Keep the copper of eight coils off the steel at the front half of a stepper motor's stator. The stack is 30 ±0.25 mm high, and a second insulator enters 14.7 mm from its other end; the eight slots lie between 4 mm wide pole necks, pole shoes of 14.5 mm outer radius and a yoke with inner flats 18.8 mm from the axis, and open to the bore through 1.4 mm mouths, by which a needle lays 39 turns of 0.39 mm wire a pole, six abreast in seven nested layers. In front of the stack, the end cap leaves an eight-sided room 38.8 mm across flats at its mouth and 6.9 mm deep, round a boss of up to 26.5 mm; the winding reaches about 105 °C, and 100,000 motors a year need one each.

One moulding in glass-filled nylon PA6-GF30 covers all eight poles, so a single push insulates half the stator. The nylon stands the 105 °C.

Eight sleeves line the slots with 0.1 mm of play. They are 14.7 mm long, so the two insulators stay 0.6 mm apart in a nominal stack and still don't meet in the lowest one. The 0.8 mm wall is even throughout, and it leaves 2.5 mm between shoe and yoke for six wires, which take 2.34 mm.

On the end of the stack a 0.8 mm floor covers the necks. An inner lip and an outer rim, both 4 mm high, keep the turns in: seven nested layers stand about 3.3 mm above the steel.

The lip is slotted in line with the slot mouths, so the needle can pass. All walls have 0.6 degrees of draft and there is no undercut, so a plain two-part mould makes it.

The model, in CadQuery:

```python
"""Front insulator. z = 0 lies on the end of the stack, and the sleeves line half the length of the slots."""

import cadquery as cq
from math import cos, radians, tan

SIDE = 42
SHOE_D = 29
YOKE = 18.8
POLES = 8
NECK_W = 4
MOUTH_W = 1.4
MOUTH_L = 5
SLOT_R = 0.3
WALL, DRAFT, SLEEVE_PLAY, SLEEVE_L, RIM_H = 0.8, 0.6, 0.1, 14.7, 4
POLE_ANGLE = 360 / POLES


def slope(height, angle):
    return height * tan(radians(angle))


def turned(*points):
    """A solid of revolution about z, from (radius, z) corners."""
    return cq.Workplane("XZ").polyline(points).close().revolve(360, (0, 0, 0), (0, 1, 0))


def octagon(flats):
    return cq.Sketch().regularPolygon(flats / cos(radians(POLE_ANGLE / 2)), POLES, POLE_ANGLE / 2)


def winding_slots(inset=0):
    """The eight rooms between yoke, necks and pole shoes."""
    return (
        octagon(YOKE - inset)
        .circle(SHOE_D / 2 + inset, mode="s")
        .parray(SIDE / 2, 0, 360, POLES)
        .rect(SIDE / 2, NECK_W + 2 * inset, mode="s")
        .reset()
        .vertices()
        .fillet(SLOT_R)
        .reset()
    )


def slot_mouths(width=MOUTH_W):
    return (
        cq.Sketch()
        .parray(SHOE_D / 2, POLE_ANGLE / 2, 360, POLES)
        .rect(MOUTH_L, width)
        .reset()
    )


def sleeves():
    return cq.Workplane("XY").placeSketch(winding_slots(SLEEVE_PLAY)).extrude(-SLEEVE_L, taper=DRAFT)


liner, lean = SLEEVE_PLAY + WALL, slope(RIM_H, DRAFT)
lip, top = SHOE_D / 2 - lean, cq.Workplane("XY", origin=(0, 0, RIM_H))

tray = top.placeSketch(octagon(YOKE - WALL)).extrude(WALL - RIM_H, taper=DRAFT)
rooms = (
    cq.Workplane("XY", origin=(0, 0, WALL))
    .placeSketch(winding_slots(liner))
    .extrude(-WALL - SLEEVE_L, taper=DRAFT)
)
mouths = (
    top.placeSketch(slot_mouths(MOUTH_W + 2 * slope(RIM_H + SLEEVE_L, DRAFT)))
    .extrude(-RIM_H - SLEEVE_L, taper=DRAFT)
)

frame = (
    cq.Workplane("XY")
    .placeSketch(octagon(YOKE + lean))
    .extrude(RIM_H, taper=DRAFT)
    .cut(tray)
    .union(turned((0, 0), (lip + WALL + 2 * lean, 0), (lip + WALL + lean, RIM_H), (0, RIM_H)))
    .cut(turned((0, 0), (lip, 0), (lip + lean, RIM_H), (0, RIM_H)))
    .union(sleeves())
    .cut(rooms)
    .cut(mouths)
)

result = frame
```
